Each first-stage planet of a small gear unit turns on a pin that hangs from one side of a carrier.
- The planet holds two ball bearings side by side, 3 × 7 × 2 mm. Their inner rings are 4.3 mm outside, and must slide on but not come off.
- A spacer ring 0.5 mm thick parts them from the carrier.
- The carrier is 3 mm thick, with a reamed hole of 2.97 mm, countersunk 0.3 mm deep on the planet's side. Nothing may stand out of its far face.
- Behind the bearings there is 0.7 mm to the next fixed part.
- At peak the planet pushes sideways with 148 N.
- It lives in grease, and 2,400 are needed each year.

With one free end, bending decides. The 148 N acts in the middle of the two bearings, 2.5 mm from the carrier and 2.8 mm from where its hole begins to grip, which makes 0.41 N m. On a 2.99 mm shank that is about 160 MPa, easy for 42CrMo4 bought hardened and tempered, so no heat treatment follows the lathe.

The shank is 2.99 mm from end to end: the bearings slide on with 0.01 mm, and the carrier's hole grips it by 0.02 mm. One ground diameter serves both fits.

A head keeps the bearings on. At 4.2 mm it touches only their inner rings, and at 0.4 mm thick it leaves 0.3 mm to the fixed part behind. The whole pin is 7.8 mm long and ends 0.1 mm below the carrier's far face. A 0.3 mm chamfer leads it into the hole.

CAD program (CadQuery, mm):

```python
"""Input pin."""

import cadquery as cq

BEARING_SLIP = 0.01
EDGE = 0.3
PLANET_BEARING = (3, 7, 2)  # 618/3, two in each input planet: 40 N on each at rated torque, 7000 hours
INPUT_WASHER = (3.05, 4.2, 0.5)
END_PLAY = 0.1  # from the pin's end to the carrier's far face
INPUT_PLANET_L = 2 * PLANET_BEARING[2]
CARRIER_T = 3
INPUT_PIN_D, PIN_HEAD_D, PIN_HEAD_T = PLANET_BEARING[0] - BEARING_SLIP, INPUT_WASHER[1], 0.4  # head and washer bear on the inner rings only
INPUT_PIN_L = PIN_HEAD_T + INPUT_PLANET_L + INPUT_WASHER[2] + CARRIER_T - END_PLAY

pin = (
    cq.Workplane("XY")
    .circle(PIN_HEAD_D / 2)
    .extrude(PIN_HEAD_T)
    .faces(">Z")
    .workplane()
    .circle(INPUT_PIN_D / 2)
    .extrude(INPUT_PIN_L - PIN_HEAD_T)
    .faces(">Z")
    .edges()
    .chamfer(EDGE)
)

result = pin
```
